When the heel of a prosthetic foot lands, the arch of each sole blade is pressed up against the keel spring above it. The two are laminates and must not hammer or grind on each other. We need a cushion for each half of the foot, so 3,000 a year.

The keel's underside is a bend of R74 that ends 26.5 mm ahead of the shin's axis and runs on straight, falling at 10.5 degrees. Each half of the keel is flat across its width from 1.25 to 25 mm off the centre plane.

The blade's upper face lies 1.5 mm under the straight part from about 40 mm forward, and curves away behind that. Under load the contact rolls rearward, to about 11 mm ahead of the axis. The force reaches about 2.8 kN a half. At push-off the blade's arch parts from the keel, while its toe end stays bonded to it. Expect water and sand.

The contact opens and closes at every step, so the cushion is glued to the keel only. I die-cut it from 1.5 mm polyurethane rubber sheet, which just fills the gap where the blade runs parallel to the keel. The blade then rests on it without a knock.

Its length follows the rolling contact. There are 22 mm on the straight ramp, 11 degrees round the R74 bend and a further 2 mm of tail, about 38 mm in all. The sheet is thin enough to bend to that curve as it is glued.

At 23.6 mm wide it uses the flat of one keel half almost fully. If the whole pad carried 2.8 kN, the pressure would be 3 MPa. The rolling contact uses less of it at a time, so wear has to be tested.

The corners are rounded by 1 mm, so that they are slower to peel.

CAD program (FreeCAD, mm):

```python
"""Pad.

y runs forward from the shin's axis and z up along it. x starts at the pad's own middle, which sits 13.2 to either side of the foot's centre plane.
"""

from math import cos, radians, sin, tan
import FreeCAD as App
import Part
from FreeCAD import Vector

SHANK_Y = -25
SHANK_T = 9
BALL_Y, BALL_Z = 103, 8.6
RAMP = 10.5
BEND_R = 74
GAP = 1.5
BACK_Y = SHANK_Y - SHANK_T
PAD_W = 23.6
PAD_R = 1
PAD_L, PAD_ARC, PAD_TAIL = 22, 11, 2

# The keel's bend touches both the shank's back and the ramp
BEND_Y = BACK_Y + BEND_R
BEND_Z = BALL_Z + (BALL_Y - BEND_Y) * tan(radians(RAMP)) + BEND_R / cos(radians(RAMP))


def bend_point(slope, radius, along=0):
    """The point on the bend where it falls by slope degrees, moved along the tangent there."""
    s, c = sin(radians(slope)), cos(radians(slope))
    return Vector(-PAD_W / 2, BEND_Y - radius * s + along * c, BEND_Z - radius * c - along * s)


def pad_run(gap=0):
    """The pad's glued face: round the last of the keel's bend and on down its ramp.

    With a gap, the run that lies that far below it.
    """
    radius = BEND_R + gap
    return [bend_point(RAMP + PAD_ARC, radius, -PAD_TAIL),
            bend_point(RAMP + PAD_ARC, radius),
            bend_point(RAMP + PAD_ARC / 2, radius),
            bend_point(RAMP, radius),
            bend_point(RAMP, radius, PAD_L)]


a = pad_run()
b = pad_run(GAP)
outline = Part.Wire([
    Part.LineSegment(a[0], a[1]).toShape(),
    Part.Arc(a[1], a[2], a[3]).toShape(),
    Part.LineSegment(a[3], a[4]).toShape(),
    Part.LineSegment(a[4], b[4]).toShape(),
    Part.LineSegment(b[4], b[3]).toShape(),
    Part.Arc(b[3], b[2], b[1]).toShape(),
    Part.LineSegment(b[1], b[0]).toShape(),
    Part.LineSegment(b[0], a[0]).toShape(),
])

pad = Part.Face(outline).extrude(Vector(PAD_W, 0, 0))
pad = pad.makeFillet(PAD_R, [e for e in pad.Edges if abs(e.Length - GAP) < 1e-3])

result = pad
Part.show(result)
```
